A tension spring pulls the two halves of a wire stripper's head together, and each half needs an anchor for it. From the front face of the half, a zinc casting: the anchor sits in a 3.15 mm bore 2 mm deep, then a 2.5 mm hole through the remaining 1.5 mm, with a 5 mm recess 1 mm deep behind. In front it passes a 3 mm thick handle through a 5.2 mm hole, in which it wanders 0.4 mm to each side. The spring is 7.4 mm across, of 1 mm wire, and must lie clear of the handle. Its eyes, 3.7 mm inside, are dropped on from the front and must not jump off. The pull is 14 N at rest and 58 N at worst. Each tool takes two anchors: 400,000 a year.

The anchor is a post loaded as a cantilever. The spring's axis must be at least 3 + 3.7 = 6.7 mm up to clear the handle, and I set it at 6.95 mm. At 58 N the 3.2 mm shank then sees 58 × 6.95 / 3.22 = 125 MPa at the casting's face, which C10C carries. In the handle's hole it keeps 0.6 mm of room at both ends of its path.

The 3.5 mm head lets the 3.7 mm eye pass. Below it, a groove 2.8 mm across and 1.1 mm wide takes the 1 mm wire, and the pull draws the eye in under the head. No wire has to be bent at assembly.

The shank's foot is knurled and pressed 2 mm into the zinc. A hollow tail is rolled over in the recess, so the casting isn't crushed. The post is cold-headed, its groove and knurl are rolled, and it is nickel-plated.

The part in CadQuery (millimetres):

```python
"""Spring post. Its shoulder is at z = 0, 2 mm behind the casting's front face, and its head points to the front, +z."""

import cadquery as cq

CARRIER_WALL = 3.5
SEAT_DEPTH = 2
SMALL_TAIL = (2.4, CARRIER_WALL - SEAT_DEPTH, 3.6, 0.5, 1.5)
SPRING_POST = (3.5, 1, 3.2, SEAT_DEPTH + 7.5, *SMALL_TAIL)
GROOVE_D, GROOVE_W = 2.8, 1.1  # under the post's head


def set_tail(d, length, head_d, head_h, bore):
    """A rivet's tail below its shoulder at z = 0, as set."""
    end = -length - head_h
    hollow = [(bore / 2, end), (bore / 2, -length), (0, bore / 6 - length)]
    return [(d / 2, 0), (d / 2, -length), (head_d / 2, -length), (head_d / 2, end), *hollow]


def rivet_top(head_d, head_h, d, length):
    return [(0, length + head_h), (head_d / 2, length + head_h), (head_d / 2, length), (d / 2, length), (d / 2, 0)]


def grooved(top):
    """A rivet's top with a groove under its head."""
    r, z = top[3]
    return [*top[:3], (GROOVE_D / 2, z), (GROOVE_D / 2, z - GROOVE_W), (r, z - GROOVE_W), *top[4:]]


corners = grooved(rivet_top(*SPRING_POST[:4])) + set_tail(*SPRING_POST[4:])

result = (
    cq.Workplane("XZ")
    .polyline(corners)
    .close()
    .revolve(360, (0, 0, 0), (0, 1, 0))
    .faces(">Z")
    .edges()
    .fillet(SPRING_POST[1] / 4)
    .faces("<Z")
    .edges()
    .fillet(SMALL_TAIL[3] / 2)
)
```
